When the owner carries the dust bin of a robot vacuum to the kitchen, the dirt must not fall back out of the inlet. This part closes the inlet from inside and opens by itself while the fan runs.

- The inlet is 120 mm wide and reaches from 23 to 41 mm above the floor, in a nearly upright wall.
- On the inside of that wall there is room 70 mm to each side of the middle, down to the bin's bottom at 17 mm and up to a ledge at 55 mm.
- The fan gives less than 1 kPa, so only a few tens of pascals can be spent here.
- Dust, hair and damp; it opens at every start.
- Yearly need: 60,000.

A hinged plate would need pins that hair can jam. A sheet of rubber is door and hinge in one, so I cut this from 0.5 mm EPDM on a steel-rule die. EPDM stands damp and repeated bending.

The sheet is 128 x 28 mm and hangs from 48 down to 20 mm. It overlaps the inlet by 4 mm at each side and 3 mm below, and ends about 3 mm above the bin's bottom, so it can swing. The 7 mm above the inlet is the strip by which it is held.

The hanging part weighs about 1.7 g, or 0.017 N. On an opening of 120 x 18 mm, 10 Pa gives 0.022 N, so the air carries its weight. Its stiffness counts for more: at a modulus of 5 MPa, 30 Pa (0.065 N) moves the free edge by 0.065 x 21³/(8 x 6.7) = 11 mm, which is enough to open it. The corners have a 2 mm radius so that they don't curl or tear.

CAD program (FreeCAD, mm):

```python
"""Bin flap. Hangs behind the inlet; the air lifts it, and it keeps the dust in when the bin is carried."""

import math
import FreeCAD as App
import Part
from FreeCAD import Vector

WALL = 2
DRAFT = 0.6
BIN_Y = -72
BIN_SEAM = 63
INLET_W = 120
INLET_Z = (23, 41)


def lean(height):
    return abs(height) * math.tan(math.radians(DRAFT))


FLAP, FLAP_TOP = (INLET_W + 8, 28, 0.5), INLET_Z[1] + 7
FLAP_PLANE = App.Placement(
    Vector(0, BIN_Y - WALL - 0.6 - lean(BIN_SEAM - FLAP_TOP), FLAP_TOP),
    App.Rotation(Vector(1, 0, 0), 90 - DRAFT),
)

flap = Part.makeBox(FLAP[0], FLAP[1], FLAP[2], Vector(-FLAP[0] / 2, -FLAP[1], 0))
corners = [e for e in flap.Edges if e.BoundBox.ZLength > FLAP[2] / 2]
flap = flap.makeFillet(2, corners)

result = flap.transformed(FLAP_PLANE.toMatrix())
Part.show(result)
```
